- Passes the drive of a micro servo from its last intermediate pinion to the output wheel, turning freely on a fixed, greased 0.8 mm pin.
- Datum: top of the gear below it on the same pin, z up.
- Driven by: 10 teeth, module 0.2, shift +0.35, 3.9 mm away, teeth up to z = 1.12.
- Drives: 33 teeth, module 0.2, shift -0.3, 4.6 mm away on the other side, teeth from z = 1.72 to 3.32. Tooth force 12 N rated, 24 N at stall.
- Pressure angle 20° for both.
- Room: 7 mm across up to z = 1.3, then 3.3 mm across up to a ceiling at z = 3.72. End play about 0.1 mm.
- It must survive stalls; about 340 rpm at most.
- 200,000 a year. Our gear hobs start at module 0.3.

Both tooth counts follow from the centres: 39 - 10 = 29 for the wheel and 46 - 33 = 13 for the pinion. At stall the pinion's teeth bend at 24 / (1.6 x 0.2 x 0.35) = about 210 MPa, too much for plastic but easy for hardened 42CrMo4. Our hobs can't cut module 0.2, so wheel and pinion are moulded together in steel powder, sintered, reamed and hardened. One piece also has no joint to slip.

The wheel is 1 mm thick and stays low, where there is room for its 6.1 mm. The pinion, 3.12 mm across, rises through the narrow part and runs 0.1 mm past the output wheel's teeth.

A 1.3 mm hub carries on to 0.08 mm below the ceiling, so the thrust rubs on a small ring and not on the teeth. The bore is 0.82 mm, 0.02 mm over the pin, with its lower mouth chamfered.

The part in build123d (millimetres):

```python
"""Fourth gear. Its origin is the middle of the wheel's underside, a grease film of 0.02 mm above the brief's datum."""

from collections import namedtuple
from math import acos, cos, pi, radians, sin, tan
from build123d import *

BOTTOM_H, MIDDLE_H, COVER_H = 6.5, 8, 4.4
WALL = 0.6
LEAD_IN = 0.1
STEP_H = 2.4
HEAD_H = 0.55
SEAT_H = 0.35
BASE_Z = HEAD_H - SEAT_H
MIDDLE_Z = BASE_Z + BOTTOM_H
DECK_Z = MIDDLE_Z + MIDDLE_H
ROOF_Z = DECK_Z + COVER_H
Stage = namedtuple("Stage", "module pinion wheel shift face backlash")
STAGES = [
    Stage(0.15, 11, 32, 0.3, 0.5, 0.015),
    Stage(0.15, 11, 41, 0.3, 0.5, 0.015),
    Stage(0.15, 11, 41, 0.3, 0.6, 0.015),
    Stage(0.2, 10, 29, 0.35, 1.0, 0.006),
    Stage(0.2, 13, 33, 0.3, 1.6, 0.006),
]
PRESSURE_ANGLE, DEDENDUM = 20, 1.35
DECK_GAP, WHEEL_GAP, OVERLAP = 0.15, 0.25, 0.1  # under the first wheel; between wheels; a pinion's teeth past its wheel
END_PLAY, GREASE_FILM = 0.1, 0.02  # of the output and of each pin's two gears; between these two
WHEEL_Z = [DECK_Z + DECK_GAP + sum(s.face + WHEEL_GAP for s in STAGES[:k]) for k in range(4)] + [ROOF_Z - 0.2]
RUN_PLAY, THRUST_D, BREAK = 0.02, 1.3, 0.05  # of all bores and journals; a gear's thrust hub; the chamfer of a running bore
PIN_D = 0.8
PIN_BORE = PIN_D + RUN_PLAY
UP = (Align.CENTER, Align.CENTER, Align.MIN)


def bore(x, y, z, d, depth, lead_in=LEAD_IN):
    """A hole from z, upward or downward by depth, with a chamfer at its mouth."""
    r, way = d / 2, 1 if depth > 0 else -1
    with BuildPart() as hole:
        with Locations(Plane((x, y, z), z_dir=(0, 0, way))):
            Cylinder(r, abs(depth), align=UP)
            if lead_in:
                Cone(r + lead_in, r, lead_in, align=UP)
    return hole.part


def polar(r, angle):
    return r * cos(angle), r * sin(angle)


def teeth_outline(stage, teeth, shift):
    """Involute teeth with round roots, the first on +X."""
    module, alpha, pitch = stage.module, radians(PRESSURE_ANGLE), 2 * pi / teeth
    pitch_r = module * teeth / 2
    base_r, root_r, tip_r = pitch_r * cos(alpha), pitch_r - (DEDENDUM - shift) * module, pitch_r + (1 + shift) * module
    thickness = module * (pi / 2 + 2 * shift * tan(alpha)) - stage.backlash

    def flank(r, side, k):
        roll = acos(min(base_r / r, 1))
        return Vector(polar(r, k * pitch + side * (thickness / (2 * pitch_r) + tan(alpha) - alpha - tan(roll) + roll)))

    start, edges = root_r + 0.3 * module, []
    for k in range(teeth):
        edges += [Edge.make_spline([flank(start + (tip_r - start) * i / 6, side, k) for i in range(7)]) for side in (-1, 1)]
        edges.append(Edge.make_three_point_arc(flank(tip_r, -1, k), polar(tip_r, k * pitch), flank(tip_r, 1, k)))
        edges.append(Edge.make_three_point_arc(flank(start, 1, k), polar(root_r, (k + 0.5) * pitch), flank(start, -1, k + 1)))
    return Face(Wire(edges))


def pinion_outline(stage):
    return teeth_outline(stage, stage.pinion, stage.shift)


def wheel_outline(stage):
    return teeth_outline(stage, stage.wheel, -stage.shift)


k = 3

ceiling = ROOF_Z - WALL - END_PLAY + GREASE_FILM
top = [WHEEL_Z[2] - GREASE_FILM, WHEEL_Z[3] - GREASE_FILM, ceiling, ceiling + STEP_H][k] - WHEEL_Z[k]
with BuildPart() as gear:
    extrude(wheel_outline(STAGES[k]), STAGES[k].face)
    extrude(pinion_outline(STAGES[k + 1]), WHEEL_Z[k + 1] + STAGES[k + 1].face + OVERLAP - WHEEL_Z[k])
    Cylinder(THRUST_D / 2, top, align=UP)
    add(bore(0, 0, 0, PIN_BORE, top, BREAK), mode=Mode.SUBTRACT)

result = gear.part
```
